- Closes the deck round a turning tower and keeps rinse tubes upright. 60 a year.
- Datum: tower axis, on the upper face of the 1.5 mm deck sheet that it lies on.
- Posts tapped M4 stand under the sheet at x ±82, y -90, -68, 46 and 66; the sheet has clearance holes there.
- A turning hub, 112 mm across, comes up through the middle. Above it turns a ring 178 mm across, its underside 11 mm above the sheet.
- Up to two tubes, 23 mm across and 54 mm tall, stand at (±62, -95) and are lifted out by hand.
- Fixed neighbours begin at y -110.5, y 90.5 and x 93.
- A disc of radius 309 mm turns about (-403, 0), 3.5 mm above the sheet.
- It carries only the tubes, and is wiped with 70% ethanol.

The plate has to fill the space between moving and fixed neighbours without touching the moving ones. I make it 182 x 200 mm. That leaves 3 mm to the turning disc, 2 mm at the other side and 0.5 mm at front and rear.

The tubes want deep sockets, but the ring turns 11 mm above the sheet, so the plate is 10 mm thick and 1 mm stays free. The sockets are 23.6 mm across, which gives 0.3 mm all round, and 3.2 mm of metal is left in front of them. The middle bore is 117 mm and clears the hub by 2.5 mm.

Aluminium 6061-T6 stands the wiping. Outline, bores and screw seats are milled from one side. Eight countersunk M4 holes keep the heads flush, so a cloth doesn't catch.

The part in CadQuery (millimetres):

```python
"""Tower plate."""

import cadquery as cq

CLEAR = {2: 2.4, 3: 3.4, 4: 4.5, 5: 5.5, 6: 6.6}  # clearance holes; a tapped hole has the screw's size

TWIN_SIZE = (182, 135)
PLATE_T, PLATE_Y, PLATE_SCREWS = 10, (-110, 90), [(i * 82, y) for i in (-1, 1) for y in (-90, -68, 46, 66)]
SOCKET_X = 62
SOCKET_Y = -95
TUBE_D = 23
HUB_HOLE = 117

result = (
    cq.Workplane("XY", origin=(0, PLATE_Y[0], 0))
    .box(TWIN_SIZE[0], PLATE_Y[1] - PLATE_Y[0], PLATE_T, centered=(True, False, False))
    .edges("|Z")
    .fillet(1)
    .faces(">Z")
    .workplane(origin=(0, 0, PLATE_T))
    .hole(HUB_HOLE)
    .pushPoints([(side * SOCKET_X, SOCKET_Y) for side in (-1, 1)])
    .hole(TUBE_D + 0.6)
    .pushPoints(PLATE_SCREWS)
    .cskHole(CLEAR[4], 2 * (1.12 * 4 + 0.05), 90)
)
```
